- Closes the small mains inlet box on the side of a machine's pillar; a fitter opens it to reach the wiring.
- Box: upright opening, 60 mm wide and 100 mm high outside, 3 mm wall, 6 mm outer corners. Its centre is the datum.
- A 3 mm foam gasket lies between box and lid, to be squeezed to 2 mm.
- Two M5 screws pass the lid 38 mm above and 18 mm below the centre, into the pillar. Each runs through a steel spacer, 8 mm outside, which stops the lid at the right squeeze.
- 220 V inside: the lid must be earthed through the spacers.
- Oily dust, indoors; 150 a year.

The spacers take the screws' pull, so the lid only has to press a foam gasket evenly. A flat 2 mm plate of S235 does that without folds, and laser cutting needs no tool.

It measures 62 × 102 mm, 1 mm past the box on every side, so a box slightly off its place is still covered. The 7 mm corners follow the box's 6 mm corners at that distance.

Two 5.5 mm holes clear the M5 screws but stop the 8 mm spacers. The lid is painted except where the spacers bear; there the bare steel makes the earth contact. The pillar is painted too, so it must also be bare where the spacers stand on it, or the lid has no sure earth.

The part in build123d (millimetres):

```python
"""Inlet lid, drawn lying flat about its centre: y is up on the pillar, z points out from it, and the gasket's side is at z = 0."""

from collections import namedtuple
from build123d import *

UP = (0, 0, 1)
Bore = namedtuple("Bore", "at along d depth tap pitch tap_depth ream blind")


def drilled(points, along, d, depth, blind=False):
    return [Bore(Vector(p), Vector(along).normalized(), d, depth, 0, 0, 0, 0, blind) for p in points]


INLET_W = 60
INLET_H = 100
INLET_T = 2
INLET_WALL = 3
LID_LAP = 1
INLET_SCREW_Z = (38, -18)


def stand(point, way=UP, across=None):
    """The place whose z points along way."""
    return Location(Plane(origin=point, x_dir=across, z_dir=way))


def half_section(*corners):
    """The sketch that a turned piece is revolved from. Corners are (diameter, z), with a chamfer as a third size."""
    points, spots = [], [Vector(c[0] / 2, c[1]) for c in corners]
    for k, (corner, spot) in enumerate(zip(corners, spots)):
        beside = spots[k - 1], spots[(k + 1) % len(spots)]
        points += [spot + (other - spot).normalized() * corner[2] for other in beside] if len(corner) > 2 else [spot]
    with BuildSketch(Plane.XZ) as section:
        Polygon(*points, align=None)
    return section.sketch


def sink(bores):
    """Cuts the holes of a table into the piece being built."""
    tools = []
    for b in bores:
        wide, step = b.tap or b.ream or b.d, b.tap_depth if b.tap_depth < b.depth else 0
        corners = [(0, 1), (wide, 1), *([(wide, -step), (b.d, -step), (b.d, -b.depth)] if step else [(wide, -b.depth)]), (0, -b.depth - 0.3 * b.d * b.blind)]
        tools.append(stand(b.at, -b.along) * Solid.revolve(half_section(*corners).face(), 360, Axis.Z))
    add(tools, mode=Mode.SUBTRACT)


LID_SIZE = (INLET_W + 2 * LID_LAP, INLET_H + 2 * LID_LAP, 2 * INLET_WALL + LID_LAP)

with BuildPart() as lid:
    with BuildSketch():
        RectangleRounded(*LID_SIZE)
    extrude(amount=INLET_T)
    sink(drilled([(0, z, 0) for z in INLET_SCREW_Z], UP, 5.5, INLET_T))

result = lid.part
```
